Please design the rear wall of the folder's right side housing. The control cabinet covers that housing's outer side, so the fitter must grease chain, gears and pivot, and set the pull rod, through this wall.

x runs outward from the side plate's inner face, z up from the floor. The side plate's edge backs the wall from x 0 to 40; the housing ends at x 223 and z 1186. Inside, the gears lie at x 48 to 98, the rod at x 116.5 and the chain at x 180. A cable is tied to the wall at x 208, z 480 and 900, and others at x 143, up to z 560. Top, floor, anchor foot and cabinet lugs also join it.

A removable cover has six M6 screws at x 53 and 193, z 660, 860 and 1060. A lifting lug, reaching down to z 1088, has two M16 bolts at x 60 and 146, z 1123, and may pull up with 21 kN at its eye, 58 mm behind the wall. Its peak, at z 1185, bears on the wall where the housing's 12 mm top backs it. We build 60 machines a year.

Two jobs compete here: an opening large enough for an arm with a grease gun, and a wall that still carries a lifting lug.

The opening is 120 x 400 mm, from x 63 to 183 and z 660 to 1060. It lies behind gears, rod and chain, ends short of the cable at x 208, and stays below the lug. Its corners have a 30 mm radius, so the lifting load meets no sharp notch.

Beside it, 63 mm of wall remain toward the side plate and 40 mm outside. Even if the whole 21 kN passed down these two strips, less a 6 mm thread in each, the tensile stress would be 21000 / (91 x 15) = 15 MPa.

Bending weighs more. The eye stands 58 mm behind the wall, so the lug leans on the edge of the housing's top, 57 mm above its bolts, and the bolts draw the wall rearward with 21000 x 58 / 57 = 21400 N. Even if only the top held the wall, from 51 mm above the bolts and along the 183 mm outside the side plate, that would give 21400 x 51 / (183 x 15² / 6) = 159 MPa, against a yield point of 235 MPa.

The plate is 15 mm S235, 223 x 1186 mm. At the lug's bolts it bears 21000 / (2 x 16 x 15) = 44 MPa, and the cover's screws find ample thread. It is laser cut and welded into the frame; the M6 threads follow after stress relief, so that they fit the cover.

CAD program (CadQuery, mm):

```python
"""Hatch wall. Behind the right housing: chain, gears and pivot are greased and the pull rod is set through it, with the cabinet in place."""

import cadquery as cq

SIDES = (-1, 1)  # left, right
CLEARANCE = {3: 3.4, 4: 4.5, 5: 5.5, 6: 6.6, 8: 9, 10: 11, 12: 13.5, 16: 17.5, 20: 22}
PLATE_IN = 1682
HOUSING_OUT = 1905
HOUSING_TOP = 1186
WALL_T = 15
HATCH_X, HATCH_Z, HATCH_W, HATCH_H, HATCH_LAP = 1805, 860, 120, 400, 20  # to the drive behind the cabinet
HATCH_SCREWS = [(s * (HATCH_W + HATCH_LAP) / 2, k * HATCH_H / 2) for s in SIDES for k in (-1, 0, 1)]
LUG_X = 1785
LUG_Z = 1123
LUG_BOLT_X = 43

x = HATCH_X - PLATE_IN

housing_wall = (
    cq.Workplane("XZ", origin=(0, WALL_T / 2, 0))
    .rect(HOUSING_OUT - PLATE_IN, HOUSING_TOP, centered=False)
    .extrude(WALL_T)
    .faces("<Y")
    .workplane(origin=(0, 0, 0))
    .pushPoints([(LUG_X - PLATE_IN + s * LUG_BOLT_X, LUG_Z) for s in SIDES])
    .hole(CLEARANCE[16])
)

hatch = (
    cq.Workplane("XY")
    .box(HATCH_W, WALL_T, HATCH_H)
    .edges("|Y")
    .fillet(30)
    .translate((x, 0, HATCH_Z))
)

result = (
    housing_wall.cut(hatch)
    .faces("<Y")
    .workplane(origin=(0, 0, 0))
    .pushPoints([(x + u, HATCH_Z + v) for u, v in HATCH_SCREWS])
    .hole(6)
)
```
